This piece forms the upper frame of a robot's welded steel body, under a removable deck and a sloping control panel. Twenty a year. Datum: centre of the crease where its two outer faces meet.
- It is welded between side walls 352 mm apart.
- The level face runs 709.4 mm forward; the other falls rearward at 38° for 164.4 mm. Both ends are welded to the tub.
- M5 deck screws: ±168 mm across, at 49.3, 248.3, 458.3 and 657.3 mm forward.
- M5 panel screws: 11.3 mm down the slope at ±68 and ±168; 149.3 mm down at ±168.
- Deck stiffeners hang through it, 288 mm wide, from 37 to 666 mm forward.
- Panel fittings pass through within ±143 mm, from 29 to 142 mm down.
- A 10 mm foam seal surrounds each opening, inside the screws.
- The deck presses with 98 N beside each of its eight screws.

The piece has to seal, hold screws and carry the deck, yet leave the body open. One 4 mm sheet of S235, laser-cut and folded once by 38°, does this without a seam between deck and panel.

The openings are 300 × 640 mm and 300 × 118 mm, with 12 mm corners. They pass the stiffeners and the fittings, and leave strips of 26 mm along the side walls. Each strip holds the 10 mm seal and, 3 mm further out, the 10 mm head of a rivet nut. Fourteen holes of 7 mm take these closed M5 nuts, so no screw opens a path for water. The four nearest the crease start only 5 mm from the bend, where folding can pull them oval, so they are drilled after it.

The deck presses beside its screws, 8 mm from the weld. If 28 mm of strip carries the 98 N, it bends with 98 × 8 / (28 × 4² / 6) = 10.5 MPa, which is low for this steel.

The model, in build123d:

```python
"""Hull top. The frame under the deck and the control panel.

x runs across, y rearward and z up; the brief's datum, the centre of the crease, lies at (0, 839.3, 352).
"""

import math
from build123d import *

def sin(angle):
    return math.sin(math.radians(angle))


def cos(angle):
    return math.cos(math.radians(angle))


def tan(angle):
    return math.tan(math.radians(angle))


def step(point, angle, along, aside=0):
    """The place so far along a direction from a point, and so far to its left."""
    return point[0] + along * cos(angle) - aside * sin(angle), point[1] + along * sin(angle) + aside * cos(angle)


def heading(a, b):
    return math.degrees(math.atan2(b[1] - a[1], b[0] - a[0]))


def pairs(*points):
    """Each place with its twin across the centre line."""
    return [(side * x, y) for x, y in points for side in (1, -1)]


def facet(point, angle):
    """A face across the robot through (y, z); its own y climbs at the angle, its own z points outward."""
    return Plane((0, *point), x_dir=(1, 0, 0), z_dir=(0, -sin(angle), cos(angle)))


def on(plane, along):
    spot = plane.from_local_coords((0, along, 0))
    return spot.Y, spot.Z


def meet(a, b):
    return on(a, (b.origin - a.origin).dot(b.z_dir) / a.y_dir.dot(b.z_dir))


HULL_X = 180
SIDE_T = 4
TUB_T = 3
TOP_T = 4
COVER_T = 2
GASKET_GAP = 3
RIVET_HOLE = 7
BAY_X = HULL_X - SIDE_T
FLOOR_Z, DECK_Z, TAIL_Y, DECK_END = 104, 357, 975, 841
APEX, NOSE_LEAN, BROW_RISE, PANEL_FALL = (72, 331), 16, 22, 38
NOSE, BROW, DECK = facet(APEX, 90 + NOSE_LEAN), facet(APEX, BROW_RISE), facet((0, DECK_Z), 0)
PANEL, BELLY = facet((DECK_END, DECK_Z), -PANEL_FALL), facet((0, FLOOR_Z), 0)
KNEE = meet(PANEL, facet((TAIL_Y, 0), -90))
TAIL = facet(KNEE, -90)
SEALED = COVER_T + GASKET_GAP
EDGE_X = 168
OPENING_W = 300
DECK_SCREW_Y = (182, 381, 591, 790)
DECK_SCREWS = pairs(*[(EDGE_X, y) for y in DECK_SCREW_Y])
PANEL_SCREWS = pairs((EDGE_X, 13), (68, 13), (EDGE_X, 151))
BAY_Y = (165, 805)  # opening of the inner bay


def outline(corners):
    """A face through corners (u, v); a third number rounds that corner or, if negative, chamfers it."""
    spots, edges, ends = [Vector(*c[:2]) for c in corners], [], []
    for i, corner in enumerate(corners):
        here, size = spots[i], corner[2] if len(corner) > 2 else 0
        back, ahead = (spots[i - 1] - here).normalized(), (spots[(i + 1) % len(spots)] - here).normalized()
        half = back.get_angle(ahead) / 2
        reach = size / tan(half) if size > 0 else -size
        ends.append((here + back * reach, here + ahead * reach))
        if size > 0:
            edges.append(Edge.make_three_point_arc(ends[-1][0], here + (back + ahead).normalized() * (size / sin(half) - size), ends[-1][1]))
        elif size < 0:
            edges.append(Edge.make_line(*ends[-1]))
    edges += [Edge.make_line(a[1], b[0]) for a, b in zip(ends, ends[1:] + ends[:1]) if (a[1] - b[0]).length > 1e-6]
    face = Face(Wire(edges))
    return face if face.normal_at().Z > 0 else -face


def beside(path, distance):
    """An open path moved sideways, to its right."""
    ways = [heading(a, b) for a, b in zip(path, path[1:])]
    turns = [0, *[(b - a + 180) % 360 - 180 for a, b in zip(ways, ways[1:])], 0]
    return [step(p, way, distance * tan(turn / 2), -distance) for p, way, turn in zip(path, ways[:1] + ways, turns)], turns


def folded(path, t):
    """The section of a sheet that lies to the right of a path, bent to an inside radius of one thickness."""
    other, turns = beside(path, t)
    near = [(*p, (turn != 0) * (t if turn > 0 else 2 * t)) for p, turn in zip(path, turns)]
    far = [(*p, (turn != 0) * (2 * t if turn > 0 else t)) for p, turn in zip(other, turns)]
    return outline(near + far[::-1])


def drill(plane, spots, d, depth):
    """Holes from a plane down into the piece."""
    with BuildSketch(plane) as holes:
        with Locations(*spots):
            Circle(d / 2)
    extrude(holes.sketch, amount=depth, dir=-plane.z_dir, mode=Mode.SUBTRACT)


def window(plane, spots, w, l, r, depth):
    with BuildSketch(plane) as openings:
        with Locations(*spots):
            RectangleRounded(w, l, r) if r else Rectangle(w, l)
    extrude(openings.sketch, amount=depth, dir=-plane.z_dir, mode=Mode.SUBTRACT)


NOSE_SEAT, BROW_SEAT = NOSE.offset(-SEALED), BROW.offset(-COVER_T)
DECK_SEAT, PANEL_SEAT, TAIL_SEAT = DECK.offset(-SEALED), PANEL.offset(-SEALED), TAIL.offset(-SEALED)
SEATS = [TAIL_SEAT, BELLY, NOSE_SEAT, BROW_SEAT, DECK_SEAT, PANEL_SEAT]
HULL_CORNERS = [meet(a, b) for a, b in zip(SEATS, SEATS[1:] + SEATS[:1])]
KNEE_SEAM, BROW_SEAM = TUB_T * tan((90 - PANEL_FALL) / 2), TUB_T * tan(BROW_RISE / 2)  # tub and top meet at their inner edges, and the weld fills the V
PANEL_WINDOW = ((0, 89), OPENING_W, 118)
BAY_WINDOW = ((0, sum(BAY_Y) / 2), OPENING_W, BAY_Y[1] - BAY_Y[0])

path = [step(HULL_CORNERS[3], 0, BROW_SEAM), HULL_CORNERS[4], step(HULL_CORNERS[5], -PANEL_FALL, -KNEE_SEAM)]
with BuildPart() as top:
    with BuildSketch(Plane.YZ):
        add(folded(path, TOP_T))
    extrude(amount=BAY_X, both=True)
    window(DECK_SEAT, [BAY_WINDOW[0]], *BAY_WINDOW[1:], 12, TOP_T)
    window(PANEL_SEAT, [PANEL_WINDOW[0]], *PANEL_WINDOW[1:], 12, TOP_T)
    drill(DECK_SEAT, DECK_SCREWS, RIVET_HOLE, TOP_T)
    drill(PANEL_SEAT, PANEL_SCREWS, RIVET_HOLE, TOP_T)

result = top.part
```
